- Pivot pin for the trunk and neck hinges of a body-worn measuring rig. It is fixed in a block, a link turns on it, and it drives a rotary sensor.
- Datum: the block's edge face.
- Block: acetal, 12 mm thick, with a 6 mm hole 10.5 deep in its edge. The hole is closed at the bottom.
- Link: 6 mm thick, with two bushes of 8 mm bore that close by about 0.05 when pressed in. Their flanges are 15 mm across and make the link 8 mm thick overall.
- Sensor: shaft 6.35 mm with a flat, its tip 8.55 mm from the datum; its fixed bush begins at 14.9.
- The sensor must be set to mid-travel at assembly, so the pin has to go in at any angle.
- Load: the rig lifted by this joint, 40 N at the middle of the link.
- Eight a year.

A closed hole rules out a screw from behind, so the pin needs a lock from the side that works at any angle.

- **Seat:** 10 mm long, knurled to 6.06 for the 6 mm hole. A groove runs right round it, 6 mm deep in the block, 4.6 mm across its root and 2.15 wide. A 2 mm cross pin through the block catches it however the pin is turned.
- **Journal:** 7.9 mm, leaving about 0.05 of play, and 8.25 long for the 8 mm over the flanges: 0.25 of end play.
- **Head:** 14 mm across and 6 high. It ends at 14.25, short of the sensor's bush at 14.9. It is bored 6.35 for the shaft, with an M3 set screw from the side.
- **Strength:** 40 N × 4.25 mm = 170 N·mm. Even if all of it reached the groove, that is 18 MPa, little for 7075.

It is turned from bar and anodised for the bushes to run on.

CAD program (build123d, mm):

```python
"""Trunk pin."""

from collections import namedtuple
from build123d import *

LINK_T = 6
BLOCK_T = 12
ARCH_T = 5
LEAD_IN = 0.3
CORE = {3: 2.5, 4: 3.3}
BUSH_BORE = 8
FLANGE_T = 1
END_PLAY = 0.25
GAP = FLANGE_T + END_PLAY  # between the two links
JOURNAL_D = 7.9  # runs free, anodised, in a bush that its seat has closed
KNURL_D = 6.06
BLIND_SEAT = 10
END_THREAD = 6.5
CROSS_AT = 6
PIN_GROOVE_D = 4.6
PIN_GROOVE_W = 2.15
HEAD_D, SOCKET_HEAD, GEAR_HEAD, IDLE_HEAD_D, IDLE_HEAD = 14, 6, 3, 11, 1.5
SHAFT_D, SHAFT_FLAT, STUB_D = 6.35, 2.35, 6.32
ROTOR_T = 4
GEAR_FACE = 6
HUB_L = 6
CROWN_BLOCK_H = 14
CROWN_HUB = (46, 32, 8)
BASE_H = 20
GIRDLE_PLATE_T = 8
KNUCKLE_T = 8
UP, DOWN = Plane.XY, Plane((0, 0, 0), (1, 0, 0), (0, 0, -1))
CROWN_STACK = ARCH_T + CROWN_BLOCK_H + LINK_T


def disc(x, y, d):
    return Face(Wire.make_circle(d / 2, Plane((x, y, 0))))


def drilled(face, d, depth, *points, sunk=0):
    with Locations(face), Locations(*points):
        if sunk:
            CounterSinkHole(d / 2, sunk / 2, depth, 90)
        else:
            Hole(d / 2, depth)


def tapped(face, size, depth, *points, blind=False):
    drilled(face, size, depth, *points)
    if blind:
        drilled(face, CORE[size], depth + 2, *points)


def reamed(face, d, depth, *points, blind=False):
    """A reamed seat with a lead-in at each mouth."""
    drilled(face, d, depth, *points, sunk=d + 2 * LEAD_IN)
    if not blind:
        far = Plane(face.origin - face.z_dir * depth, face.x_dir, -face.z_dir)
        drilled(far, d, depth / 2, *[(x, -y) for x, y in points], sunk=d + 2 * LEAD_IN)


def turned_part(*points):
    """Turns the half section (radius, height) about z."""
    with BuildSketch(Plane.XZ, mode=Mode.PRIVATE) as section:
        Polygon(*points, align=None)
    revolve(section.sketch, Axis.Z)


def set_screw_hole(hub_d, height):
    tapped(Plane((hub_d / 2, 0, height), z_dir=(1, 0, 0)), 3, hub_d / 2 - 1, (0, 0))


def shaft_flat(low, high):
    with Locations((SHAFT_FLAT, 0, low)):
        Box(SHAFT_D, 2 * SHAFT_D, high - low, align=(Align.MIN, Align.CENTER, Align.MIN), mode=Mode.SUBTRACT)


Pin = namedtuple("Pin", "thick seat head lock")
PINS = {
    "Sensor pin": Pin(LINK_T, LINK_T, "socket", "end screw"),
    "Wrist pin": Pin(LINK_T, KNUCKLE_T, "socket", "end screw"),
    "Neck pin": Pin(LINK_T, BLOCK_T, "socket", "end screw"),
    "Long sensor pin": Pin(BLOCK_T, BLOCK_T, "socket", "end screw"),
    "Reach pin": Pin(BLOCK_T, BASE_H, "socket", "end screw"),
    "Trunk pin": Pin(LINK_T, BLIND_SEAT, "socket", "cross pin"),
    "Gear pin": Pin(LINK_T, BLIND_SEAT, "stub", "cross pin"),
    "Swing pin": Pin(LINK_T, GEAR_FACE + BLIND_SEAT, "plain", "cross pin"),
    "Nod pin": Pin(LINK_T, BLOCK_T, "stub", "end screw"),
    "Crown pin": Pin(CROWN_STACK, CROWN_HUB[2], "stub", "end screw"),
    "Follow pin": Pin(LINK_T, GIRDLE_PLATE_T, "spigot", "end screw"),
    "Idle pin": Pin(LINK_T, BLOCK_T, "plain", "end screw"),
}
Head = namedtuple("Head", "d height stub flat", defaults=(0, 0))
PIN_HEADS = {
    "socket": Head(HEAD_D, SOCKET_HEAD), "stub": Head(HEAD_D, GEAR_HEAD, GEAR_FACE + HUB_L, HUB_L),
    "spigot": Head(IDLE_HEAD_D, IDLE_HEAD, ROTOR_T, ROTOR_T), "plain": Head(IDLE_HEAD_D, IDLE_HEAD)}


def journal(pin):
    return pin.thick + FLANGE_T + GAP


def groove_depth(pin):
    """From the pin's shoulder to the groove for its cross pin."""
    return pin.seat - BLIND_SEAT + CROSS_AT


def pin_shank(pin):
    """Half section from the knurled end to the underside of the head; the shoulder is at height 0."""
    end, run = KNURL_D / 2, JOURNAL_D / 2
    return [(0, -pin.seat), (end - 0.5, -pin.seat), (end, 0.5 - pin.seat), (end, 0), (run - 0.1, 0), (run, 0.1), (run, journal(pin))]


pin = PINS["Trunk pin"]

d, height, stub_l, flat_l = PIN_HEADS[pin.head]
crown = journal(pin) + height
head, end, stub = [(d / 2, journal(pin)), (d / 2, crown - 0.3), (d / 2 - 0.3, crown)], crown + stub_l, STUB_D / 2
with BuildPart() as part:
    if stub_l:
        turned_part(*pin_shank(pin), *head, (stub, crown), (stub, end - 0.4), (stub - 0.4, end), (0, end))
        shaft_flat(end - flat_l, end)
    else:
        turned_part(*pin_shank(pin), *head, (0, crown))
    if pin.head == "socket":
        reamed(UP.offset(crown), SHAFT_D, height, (0, 0), blind=True)
        set_screw_hole(d, crown - height / 2)
    if pin.lock == "end screw":
        tapped(DOWN.offset(pin.seat), 3, END_THREAD, (0, 0), blind=True)
    else:
        groove = (disc(0, 0, BUSH_BORE) - disc(0, 0, PIN_GROOVE_D)).moved(Pos(0, 0, -groove_depth(pin)))
        extrude(groove, PIN_GROOVE_W / 2, both=True, mode=Mode.SUBTRACT)

result = part.part
```
